Where a servo's flat lead leaves its metal body, something must keep water out, hold the lead and save it from sharp bending. The lead has three 1.3 mm wires side by side at 1.3 mm pitch, joined by 0.6 mm webs. From the lead's axis in the body's end face, the opening is 5.6 wide, reaches 1.2 above and below, and runs 2.65 inward; a flat cover closes it from below after assembly. From 1.03 inward, the opening also cuts 0.9 deeper through a spigot with a rounded end, behind the cover's seal. A circuit board lies 2.1 below the axis inside, and the chassis leaves a slot 8 wide outside. Grease and fuel splashes are likely, and 5,000 are wanted yearly.

NBR stands grease and fuel, and is soft enough to seal by squeeze alone. The body is 6.0×2.8 in an opening of 5.6×2.4, so it is squeezed by 0.4 mm both ways against the metal and the lead.

Flanges of 7×4 lock it in place, 1.5 thick outside and 1.0 inside. They overlap the opening by 0.7 mm on each side and still clear the board and the chassis slot. A heel under the body fills the cut in the spigot, which would otherwise leave a path behind the cover's seal.

Outside, a boot 4 mm long tapers from 6.2×3.3 to 5.4×3.1, so the lead bends gradually.

It is moulded in two halves that part on the lead's plane, round a blade with the lead's own outline. The slot therefore fits the wires and the webs between them.

The part in CadQuery (millimetres):

```python
"""Grommet. Its origin lies on the lead's axis, in the case's end face."""

import cadquery as cq

LENGTH = 40.5
LOWER_JOINT_Z = 5.2
CHAMBER_L = 38.5
CHAMBER_W = 17.4
SPIGOT_H = 0.9
SPIGOT_PLAY = 0.03
BAY_X = (1.1, 17.6)
LEAD_Z, WIRE_D, WIRE_WEB = 6.4, 1.3, 0.6
FLANGE, FLANGE_T, FLANGE_EDGE_R, GROMMET_R = (7, 4), 1.5, 0.3, 0.4
BOOT_ROOT, BOOT_TIP, BOOT_L = (6.2, 3.3), (5.4, 3.1), 4
NOTCH_W, NOTCH_SQUEEZE, INNER_FLANGE_T = 5.6, 0.4, 1  # the notch squeezes the grommet, which seals and grips the lead
NOTCH_H = 2 * (LEAD_Z - LOWER_JOINT_Z)


def rounded_rect(width, height):
    return cq.Sketch().rect(width, height).vertices().fillet(GROMMET_R).reset()


def lead_outline():
    """The flat lead: three wires and the webs between them."""
    return (
        cq.Sketch()
        .rect(2 * WIRE_D, WIRE_WEB)
        .push([(-WIRE_D, 0), (0, 0), (WIRE_D, 0)])
        .circle(WIRE_D / 2)
        .reset()
        .clean()
    )


inner = BAY_X[1] - LENGTH / 2

flange = (
    cq.Workplane("YZ")
    .placeSketch(rounded_rect(*FLANGE))
    .extrude(FLANGE_T)
    .faces("<X or >X")
    .edges()
    .fillet(FLANGE_EDGE_R)
)
inner_flange = (
    cq.Workplane("YZ", origin=(inner - INNER_FLANGE_T, 0, 0))
    .placeSketch(rounded_rect(*FLANGE))
    .extrude(INNER_FLANGE_T)
)
boot = (
    cq.Workplane("YZ", origin=(FLANGE_T, 0, 0))
    .placeSketch(
        rounded_rect(*BOOT_ROOT),
        rounded_rect(*BOOT_TIP).moved(cq.Location(cq.Vector(0, 0, BOOT_L))),
    )
    .loft()
    .faces(">X")
    .edges()
    .fillet(GROMMET_R / 2)
)
neck = cq.Workplane("XY", origin=(inner / 2, 0, -NOTCH_H / 2)).box(
    -inner, NOTCH_W + NOTCH_SQUEEZE, NOTCH_H + NOTCH_SQUEEZE, centered=(True, True, False)
)

# A heel closes the notch in the spigot, behind the case seal
heel = (
    cq.Workplane("XY", origin=(inner / 2, 0, -NOTCH_H / 2))
    .rect(-inner, NOTCH_W + NOTCH_SQUEEZE)
    .extrude(-SPIGOT_H)
    .intersect(
        cq.Workplane("XY", origin=(-LENGTH / 2, 0, -NOTCH_H / 2))
        .slot2D(CHAMBER_L - 2 * SPIGOT_PLAY, CHAMBER_W - 2 * SPIGOT_PLAY)
        .extrude(-SPIGOT_H)
    )
)

lead = cq.Workplane("YZ").placeSketch(lead_outline()).extrude(LENGTH / 2, both=True)

result = flange.union(boot).union(neck).union(inner_flange).union(heel).cut(lead)
```
